We need the rear cover of a joint motor, which also holds the rotor shaft's rear bearing. Datum: the motor case's rear face and its axis; rearward is positive.

- Case: 90 mm outside, bore 76.04 mm, four M3 threads on an 83 mm circle.
- Bearing 6805: 37 mm outside, 7 wide, from -2 to +5. Behind it a wave washer, 1 mm when squeezed, must push it forward.
- The shaft is 25 mm across where it leaves at the back.
- The motor's 4 mm lead, in a 6 mm sleeve, passes 26 mm from the axis, in line with one of the case's threads.
- Brake: its seat is at +8. Four spacers with M3 studs on a 64 mm circle, 45° from the case's threads, clamp it; 5 mm of stud reaches past its ears.

The brake holds 1.5 N m. Dry inside, and warm. Two joints an arm use it: 120 a year.

The bearing must run true to the stator's bore. A spigot, 76 mm across and 2 long, enters that bore with 0.04 mm of play, and I turn spigot and bearing seat in one chucking so that they share an axis. The material is 6061-T6 bar: light, and it carries the brake's heat away.

The seat is 37.01 mm across and 8 deep, which is the bearing's 7 mm and the squeezed washer's 1. A 2 mm lip with a 33 mm bore holds the washer and clears the shaft by 4 mm all round.

The flange is 90 mm across and 8 thick, so its back is the brake's seat. The studs' threads are blind, 5.8 mm deep with 1 mm of drill run-out, and leave 3.2 mm of metal toward the motor. At 32 mm from the axis the brake's 1.5 N m loads each stud with only 12 N. Four 3.4 mm holes take the case's screws, and one of 6 mm takes the lead's sleeve.

The model, in OpenSCAD:

```openscad
// End shield 25. The motor case's rear face lies at z = -36, and rearward is -z.

$fn = 96;
eps = 0.01;

PITCH = 0.5;  // M3
CLEAR = 3.4;  // M3
LEAD = 0.5;   // lead-in chamfer
SEAT = 0.01;  // k5 under a bearing's inner ring, H6 round its outer ring; m6 on a dowel

flange = 5;
case_d = 90;
tie_pcd = 83;
shield = 8;
stator_d = 76;
stator_l = 25;
ear = 3;
spacer_pcd = 64;
stud = 8;
lead_r = 26;
lead_hole = 6;
LEAD_ANGLE = 0;

// stations along the axis, from the output to the board
bearing_d = 37;  // 6805
bearing_w = 7;
stator_z = -flange - 2;
case_z = stator_z - stator_l - 4;
rear_z = case_z + 2 - bearing_w;
shield_z = case_z - shield;
washer_z = rear_z - 1;

module circle_of(pcd, count = 4, start = 45) {
    for (k = [0 : count - 1])
        rotate(start + 360 * k / count) translate([pcd / 2, 0, 0]) children();
}

function toward(a, b, distance) = a + (b - a) / norm(b - a) * distance;

// The half section of a turned piece from [diameter, z] corners; a third number chamfers that corner.
module half_section(points) {
    flat = [for (p = points) [p[0] / 2, p[1]]];
    n = len(flat);
    polygon([
        for (k = [0 : n - 1])
            if (len(points[k]) > 2)
                for (step = [-1, 1]) toward(flat[k], flat[(k + step + n) % n], points[k][2])
            else
                flat[k]
    ]);
}

// A hole down from the current place.
module drill(d, depth) {
    translate([0, 0, -depth]) cylinder(d = d, h = depth + eps);
}

// A blind thread, with the tap drill's run-out below it.
module tap(m, depth) {
    drill(m, depth);
    drill(m - PITCH, depth + 2 * PITCH);
}

difference() {
    rotate_extrude($fn = 360)
        half_section([
            [bearing_d - 4, shield_z, 0.3],
            [case_d, shield_z, LEAD],
            [case_d, case_z, 0.3],
            [stator_d, case_z],
            [stator_d, case_z + 2, LEAD],
            [bearing_d + SEAT, case_z + 2, LEAD],
            [bearing_d + SEAT, washer_z],
            [bearing_d - 4, washer_z]
        ]);

    translate([0, 0, case_z + 2]) {
        circle_of(tie_pcd, start = 0) drill(CLEAR, shield + 2 + eps);
        rotate(LEAD_ANGLE) translate([lead_r, 0, 0]) drill(lead_hole, shield + 2 + eps);
    }

    translate([0, 0, shield_z]) rotate([180, 0, 0])
        circle_of(spacer_pcd) tap(3, stud - ear + 0.8);
}
```
